Back shell of a wall-mounted garage door keypad; 300,000 a year, outdoors, -20 to 60 °C. Datum in mm: x from centre, y from the body's lower edge, z from the wall.

- Wall screws: 3.5, heads 6.6x2.9; upper y 102, head 3.2 off wall; lower y 20.75.
- Front housing: seam z 15, outline 60x119.5, ends R60, corners R10; bosses x ±25.4, y 40/104, for 2.2x9.5 screws from behind; rebate for a lap 1.2 in from the outline, 1.7 deep, ending below at a cross wall with its top at y 34.
- Board: back z 16.6, 42.4 wide, 2.2 holes at (-14,101), (14,99).
- Key mat: seals round the board at z 18.2; outline 45.6 wide, y 35.8 to 112.3.
- Two AAA cells: across, y 15/26.5, z 10.4. Contact plates: backs x ±24.6; two 9.1 wide left, one 20.6 right.
- Two 1.2 leads reach the board at x -18.
- Battery door: grooves to x ±27.8, z 16.65 to 18.35; slides off downward.
- Cover: rigid catch 10.5 wide, tip y -0.5, z 13.4; releases at 3 to 10 N.

Sun and snap-fits together point to ASA, injection moulded, with a 2 mm floor and 2.3 mm sides.

The cover's catch is rigid, so this part must give. I slit the bottom wall into two arms, each about 20 mm long to its root, with a nib that overlaps the catch by 1.3 mm. The arms are thinned from inside to 1.5 mm, so strain is 1.5 x 1.5 x 1.3 / 20² = 0.7%, against a yield near 2%. At the wall's full 2.3 mm they would hold too hard. Each is 5.6 mm high, so at 2200 MPa it would push with 2200 x 5.6 x 2.3³ x 1.3 / (4 x 20³) = 6.1 N; two arms, the nib's 40° ramp and a friction of 0.5, usual for ASA on ASA, would make that about 28 N to open the cover, against 10 N allowed. At 1.5 mm each arm pushes with 1.7 N, and the cover opens at about 8 N, or 4 N should friction be as low as 0.2. The slits end in 1.5 mm radii and drain the cell bay.

A fence 1.3 mm thick rises round the board to z 18.2 and carries the mat's seal. Water outside it leaves by four drains in the back. The keyhole is hooded, so it doesn't open into the board's chamber.

Screw posts are counterbored to z 12.6, which leaves 7.1 mm of screw in the front bosses. Ribs form saddles for the cells, and the contacts drop into slots from the front. The door's rails are tapered where it comes on, so it finds them easily.

The model, in FreeCAD:

```python
"""Rear housing. Its inside faces +Z, away from the wall; the origin is the brief's datum."""

import FreeCAD as App
import Part
from FreeCAD import Vector
from math import radians, tan

WIDTH, LENGTH, BOW, CORNER = 60, 119.5, 60, 10
SEAM_Z = 15
PANEL_Z = 24
WALL, DRAFT = 2, 0.6
DOOR_LEAN = 3
REAR_WALL, REAR_DRAFT = 2.3, 0.3
LEDGE, CHIN = 0.6, 3.6  # the bottom wall of the rear housing stands LEDGE below the door, and falls back to CHIN
ARM_L, ARM_Z, ARM_SLIT, ARM_ROOT_R = 22, 9.4, 0.8, 1.5  # two spring arms in that wall give way to the cover's catch
ARM_T = 1.5  # thinner than the wall, so that the cover opens at less than 10 N
NIB, NIB_R, NIB_LEAD_H, NIB_LEAD, NIB_RAMP = 1.8, 18, 0.5, 28, 40  # their edge swells to a nib with a lead-in, so that the catch outlasts the mouldings' tolerances
BRACE_Y = 34  # back of the wall under the lower edge of the panel
LAP_IN = 1.35
LAP_H = 1.5
THUMB_R, THUMB_Y, THUMB_Z = 32, -1.2, 7
FENCE_IN, FENCE_Y, FENCE_R, FENCE_T = 7.2, 35.8, 3, 1.3
BOARD_Z, BOARD_T, BOARD_IN = 16.6, 1.6, FENCE_T + 0.3
MAT_Z = BOARD_Z + BOARD_T
PEGS = [(-14, 101), (14, 99)]
PEG_D = 2
LEDGE_YS, LEDGE_XS, LEDGE_W = (51, 65, 79, 93), (-10, 0, 10), 1.8
LEAD_D = 1.2
LEAD_X = -18
LEAD_Z = 12.5
SCREWS = [(side * 25.4, y) for y in (40, 104) for side in (-1, 1)]
SCREW_D = 2.2
SCREW_SEAT = 12.6
POST_D = 7.4
DRAIN_X, DRAIN_W, DRAIN_H, DRAIN_DEPTH = 23.3, 2.8, 2, 0.8
HANGER_Y, HANGER_DROP, HANGER_GAP, WALL_HOLE, WALL_ENTRY, HEAD_Z = 102, 8, 3.2, 4, 8, 6.8  # for No. 6 (3.5 mm) wall screws
CELL_D = 10.3
CELL_YS = (15, 26.5)
CELL_Z = 10.4
SADDLE_D = 10.6
SADDLE_XS = (-16, -7, 7, 16)
BAY_Y = sum(CELL_YS) / 2
BAY_X, BAY_OUT, BAY_TOP, BAY_END, MARK_X = 25.3, 26.5, 21.4, 32.2, 11.5
RAIL_Y = 13.5
RAIL_Z = 16.8
RAIL_H = 1.4
RAIL_W = 1.1
STRIP = 0.3
PLATE_X = 24.6
PLATE_W = 9.4
PLATE_FOOT = 6.5
SLOT_TOP, LIP_W, LIP_T = 13, 1.3, 1.1


def slope(height, angle=DRAFT):
    return height * tan(radians(angle))


def flip(p):
    return (-p[0], p[1])


def trace(start, *steps):
    """A wire from start: each step is (end,) for a line, or (middle, end) for an arc."""
    edges, last = [], Vector(*start)
    for step in steps:
        points = [last] + [Vector(*p) for p in step]
        curve = Part.Arc(*points) if len(points) == 3 else Part.LineSegment(*points)
        edges.append(curve.toShape())
        last = points[-1]
    return Part.Wire(edges)


def corner(apex, way, inset):
    """The right corner of a bowed end, drawn in by inset: its points on the bow, halfway round and on the side."""
    hub, x = Vector(0, apex - way * BOW, 0), WIDTH / 2 - CORNER
    centre = hub + Vector(x, way * ((BOW - CORNER) ** 2 - x ** 2) ** 0.5, 0)
    out, side = (centre - hub).normalize(), Vector(1, 0, 0)
    points = [centre + d * (CORNER - inset) for d in (out, (out + side).normalize(), side)]
    return [(p.x, p.y) for p in points]


def plan(bottom, low, inset, z):
    """Straight sides, a bowed top end and the given low corner; the low end is bowed through bottom, or straight."""
    a, b, c = low
    d, e, f = corner(LENGTH, 1, inset)
    return trace(
        flip(a),
        (bottom, a) if bottom else (a,),
        (b, c),
        (f,),
        (e, d),
        ((0, LENGTH - inset), flip(d)),
        (flip(e), flip(f)),
        (flip(c),),
        (flip(b), flip(a)),
    ).translated(Vector(0, 0, z))


def body_plan(inset, z, chin=0):
    return plan((0, chin + inset), corner(chin, -1, inset), inset, z)


def inner_plan(inset, z):
    """The outline of fence, mat and board."""
    x, y, r = WIDTH / 2 - FENCE_IN - inset, FENCE_Y + inset, FENCE_R - inset
    turn = r * (1 - 0.5 ** 0.5)
    return plan(None, [(x - r, y), (x - turn, y + turn), (x, y + r)], FENCE_IN + inset, z)


def stack(*sections):
    """A ruled loft through the sections."""
    return Part.makeLoft(list(sections), True, True)


def block(x0, x1, y0, y1, z0, z1, draft=DRAFT):
    """A rib or pocket of these sizes at z0, drafted toward z1."""
    x, y, height = abs(x1 - x0) / 2, abs(y1 - y0) / 2, abs(z1 - z0)
    shrink = slope(height, draft)
    wedge = Part.makeWedge(-x, 0, -y, shrink - y, shrink - x, x, height, y, y - shrink, x - shrink)
    wedge = wedge.rotated(Vector(0, 0, 0), Vector(1, 0, 0), 90 if z1 > z0 else -90)
    return wedge.translated(Vector((x0 + x1) / 2, (y0 + y1) / 2, z0))


def along(x0, x1, y0, y1, z0, z1):
    """A pocket of these sizes at y0 that widens toward y1, for a side core."""
    return block(x0, x1, -z1, -z0, y0, y1, -DRAFT).rotated(Vector(0, 0, 0), Vector(1, 0, 0), -90)


def post(d, z0, z1, draft=DRAFT):
    """A round post or hole of diameter d at z0, drafted toward z1."""
    height = abs(z1 - z0)
    way = Vector(0, 0, 1 if z1 > z0 else -1)
    return Part.makeCone(d / 2, d / 2 - slope(height, draft), height, Vector(0, 0, z0), way)


def both(shape):
    return [shape, Part.Compound([shape]).mirror(Vector(0, 0, 0), Vector(1, 0, 0))]


def rear_hull(inset, z):
    back = 1 - z / SEAM_Z
    return stack(body_plan(inset + REAR_DRAFT * back, z, (CHIN + LEDGE) * back - LEDGE), body_plan(inset, SEAM_Z, -LEDGE))


def slit_plan(y, grow):
    """The slit under the arms with its round roots, widened by grow."""
    x, z, r = ARM_L - ARM_ROOT_R, ARM_Z - ARM_ROOT_R, ARM_ROOT_R + grow
    top, bottom = ARM_Z + grow, ARM_Z - ARM_SLIT - grow
    neck = x - (r ** 2 - (bottom - z) ** 2) ** 0.5
    return trace(
        (-x, y, top),
        ((x, y, top),),
        ((x + r, y, z), (neck, y, bottom)),
        ((-neck, y, bottom),),
        ((-x - r, y, z), (-x, y, top)),
    )


def entry_plan(r, z):
    """The entry of the keyhole: round below, square above."""
    return trace(
        (-r, r, z),
        ((-r, 0, z),),
        ((0, -r, z), (r, 0, z)),
        ((r, r, z),),
        ((-r, r, z),),
    )


# the entry is a blind pocket, whose draft drains it to the back
entry = stack(entry_plan(WALL_ENTRY / 2, 0), entry_plan(WALL_ENTRY / 2 - slope(HEAD_Z, 3), HEAD_Z))
entry = entry.translated(Vector(0, HANGER_Y - HANGER_DROP, 0))
slot_r = WALL_HOLE / 2
slot_y = (HANGER_DROP + 3.5) / 2 - slot_r
slot = Part.Face(trace(
    (slot_r, -slot_y),
    ((slot_r, slot_y),),
    ((0, slot_y + slot_r), (-slot_r, slot_y)),
    ((-slot_r, -slot_y),),
    ((0, -slot_y - slot_r), (slot_r, -slot_y)),
)).extrude(Vector(0, 0, HANGER_GAP))
slot = slot.translated(Vector(0, HANGER_Y - HANGER_DROP / 2, 0))
# The room for the upper wall screw's head is cored from the top, so that the keyhole is blind
head_room = along(-WALL_ENTRY / 2 + 0.3, WALL_ENTRY / 2 - 0.3, HANGER_Y - HANGER_DROP + 2.5, LENGTH + 1, HANGER_GAP - 0.15, HEAD_Z - 0.2)
keyhole = entry.multiFuse([slot, head_room])
# what seeps through the case seam runs round the fence, and leaves above each screw post by a hole and a groove in the back
drains = [
    drain
    for _, y in SCREWS[::2]
    for x, z in ((DRAIN_X + DRAIN_W, WALL), (WIDTH, DRAIN_DEPTH))
    for drain in both(block(DRAIN_X, x, y + POST_D / 2 + 0.1, y + POST_D / 2 + DRAIN_H, 0, z))
]
# All that is cored from the back, and the head's room
rear_openings = [
    keyhole,
    post(WALL_HOLE + 0.1, 0, WALL).translated(Vector(0, BAY_Y, 0)),
    *drains,
    *both(block(BAY_OUT, BAY_OUT + 1.6, RAIL_Y + 3, BAY_END, 0, SEAM_Z - 1.5)),
    *[post(5, 0, SCREW_SEAT).translated(Vector(x, y, 0)) for x, y in SCREWS],
]

# they free the arms, and drain the bay at its lowest point
slits = (
    stack(slit_plan(9, 0), slit_plan(-3, slope(12)))
    .fuse(along(-ARM_SLIT / 2, ARM_SLIT / 2, 4, -3, ARM_Z - ARM_SLIT / 2, SEAM_Z + 1))
    .cut(rear_hull(REAR_WALL, WALL))
)

# thins the arms from inside, down to the slit and out to the ends of its round roots
arm_room = rear_hull(ARM_T, WALL).common(block(-ARM_L, ARM_L, 0, CELL_YS[0], SEAM_Z, ARM_Z - ARM_SLIT / 2))

# the thumb lip, in whose root the slit lies
thumb = (
    post(2 * THUMB_R, THUMB_Z + WALL, THUMB_Z, 2)
    .common(block(-WIDTH, WIDTH, -WIDTH, 12 - THUMB_R, 0, SEAM_Z))
    .translated(Vector(0, THUMB_Y + THUMB_R, 0))
)
nib = [
    post(2 * NIB_R, SEAM_Z - NIB_LEAD_H, SEAM_Z, NIB_LEAD).translated(Vector(0, NIB_R - NIB, 0)),
    post(2 * NIB_R, SEAM_Z - NIB_LEAD_H, ARM_Z + 0.5, NIB_RAMP).translated(Vector(0, NIB_R - NIB, 0)),
]
form = rear_hull(0, 0)
form = form.makeFillet(1, [e for e in form.Edges if e.BoundBox.ZMax < 0.1])
form = form.fuse(thumb).multiFuse(nib).cut(slits)

rim, face = WIDTH / 2 - LAP_IN - 0.3, PLATE_X - STRIP
low, high, lip, divider = CELL_YS[0] - PLATE_W / 2, CELL_YS[1] + PLATE_W / 2, face - LIP_T, (CELL_YS[1] - CELL_YS[0] - PLATE_W) / 2
spread, ledge = slope(MAT_Z - WALL), FENCE_IN + BOARD_IN + LEDGE_W

# cell saddles
cells = [
    Part.makeCylinder(SADDLE_D / 2, WIDTH, Vector(-WIDTH / 2, y, CELL_Z + (SADDLE_D - CELL_D) / 2), Vector(1, 0, 0))
    for y in CELL_YS
]
ribs = [block(x - 0.65, x + 0.65, 0, FENCE_Y + 0.5, WALL, CELL_Z - 2).cut(cells) for x in SADDLE_XS]
# each contact stands on a step, between a pad behind and lips in front, and its teeth bite into the stops at its edges; the lips keep a reversed cell off the button
for y in CELL_YS:
    ribs += both(block(PLATE_X, BAY_X + 0.5, y - 1, y + 1, WALL, SLOT_TOP, 0))
    ribs += both(block(lip, BAY_X + 0.5, y - 0.65, y + 0.65, WALL, PLATE_FOOT))
for y0, y1 in ((0, low + LIP_W), (BAY_Y - divider - LIP_W, BAY_Y + divider + LIP_W), (high - LIP_W, BAY_END + 0.3)):
    ribs += both(block(lip - 0.1, face + 0.05, y0, y1, WALL, SLOT_TOP))
ribs += both(block(face - 0.5, rim, 0, low, WALL, SLOT_TOP, 0))
ribs += both(block(face - 0.5, BAY_OUT, high, BAY_END + 0.1, WALL, SLOT_TOP, 0))
ribs.append(block(0.5 - face, -BAY_OUT, BAY_Y - divider, BAY_Y + divider, WALL, SLOT_TOP, 0))
ribs += both(block(BAY_X - 0.1, rim, RAIL_Y + 0.5, BAY_END + 1.3, WALL, SEAM_Z))
ribs += [post(POST_D, WALL, SEAM_Z).translated(Vector(x, y, 0)) for x, y in SCREWS]
# hood over the keyhole
ribs.append(
    block(-WALL_ENTRY / 2 - 1.4, WALL_ENTRY / 2 + 1.4, HANGER_Y - HANGER_DROP - WALL_ENTRY / 2 - 1.4, LENGTH, WALL, HEAD_Z + 1.5)
)
ribs = ribs[0].multiFuse(ribs[1:]).common(rear_hull(1, 1))

# the lap ends at the brace, parallel to the seam between the front housing and the door
above_brace = (
    Part.makeBox(2 * LENGTH, 2 * LENGTH, 2 * LENGTH, Vector(-LENGTH, 0, -LENGTH))
    .rotated(Vector(0, 0, 0), Vector(1, 0, 0), -DOOR_LEAN)
    .translated(Vector(0, BRACE_Y + 0.8, PANEL_Z))
)
lap = (
    stack(body_plan(LAP_IN, SEAM_Z), body_plan(LAP_IN + 0.03, SEAM_Z + LAP_H))
    .cut(stack(body_plan(REAR_WALL, SEAM_Z), body_plan(REAR_WALL - 0.02, SEAM_Z + LAP_H)))
    .common(above_brace)
)

# Both leads pass the underside of the fence in this notch, and a plug of the mat fills it and presses on them
lead_notch = block(LEAD_X - LEAD_D / 2 - 0.05, LEAD_X + LEAD_D / 2 + 0.05, FENCE_Y - 0.5, FENCE_Y + FENCE_T + 0.5, MAT_Z, LEAD_Z)
fence = (
    stack(inner_plan(-spread, WALL), inner_plan(0, MAT_Z))
    .cut(stack(inner_plan(FENCE_T + spread, WALL), inner_plan(FENCE_T, MAT_Z)))
    .cut(lead_notch)
)

# with its rail; both are tapered where the door comes on
taper = Part.Face(Part.makePolygon([
    Vector(BAY_X, RAIL_Y - 1, SEAM_Z),
    Vector(BAY_X, RAIL_Y + 0.8, SEAM_Z),
    Vector(BAY_OUT - 0.5, RAIL_Y + 0.8, SEAM_Z),
    Vector(BAY_OUT + RAIL_W + 0.2, RAIL_Y + 5, SEAM_Z),
    Vector(WIDTH, RAIL_Y - 1, SEAM_Z),
    Vector(BAY_X, RAIL_Y - 1, SEAM_Z),
])).extrude(Vector(0, 0, BAY_TOP - SEAM_Z))
bay_wall = (
    block(BAY_X + 0.05, BAY_OUT, RAIL_Y + 0.7, BAY_END, SEAM_Z, BAY_TOP)
    .fuse(along(BAY_X + 0.5, BAY_OUT + RAIL_W, RAIL_Y, BAY_END - 0.2, RAIL_Z, RAIL_Z + RAIL_H))
    .cut(taper)
)

housing = form.cut(rear_hull(REAR_WALL, WALL)).cut(arm_room).multiFuse([ribs, lap, fence, *both(bay_wall)])
# plus and minus signs on the floor of the bay
housing = housing.multiFuse([
    *[Part.makeBox(5, 1, 0.4, Vector(side * MARK_X - 2.5, y - 0.5, WALL)) for side in (-1, 1) for y in CELL_YS],
    *[Part.makeBox(1, 5, 0.4, Vector(x - 0.5, y - 2.5, WALL)) for x, y in ((-MARK_X, CELL_YS[0]), (MARK_X, CELL_YS[1]))],
])
# ledges and pegs for the board
ledges = [block(x - 0.65, x + 0.65, FENCE_Y + 0.5, FENCE_Y + BOARD_IN + LEDGE_W, WALL, BOARD_Z) for x in LEDGE_XS]
for y in LEDGE_YS:
    ledges += both(block(WIDTH / 2 - ledge, WIDTH / 2 - FENCE_IN - 0.5, y - 0.65, y + 0.65, WALL, BOARD_Z))
housing = housing.multiFuse(ledges)
housing = housing.multiFuse([post(3.6, WALL, BOARD_Z).translated(Vector(x, y, 0)) for x, y in PEGS])
housing = housing.multiFuse([post(PEG_D, BOARD_Z, MAT_Z + 0.8, 2).translated(Vector(x, y, 0)) for x, y in PEGS])
housing = housing.cut(rear_openings)
housing = housing.cut([
    Part.makeCylinder((SCREW_D + 0.4) / 2, SEAM_Z - SCREW_SEAT, Vector(x, y, SCREW_SEAT)) for x, y in SCREWS
])

result = housing.removeSplitter()
Part.show(result)
```
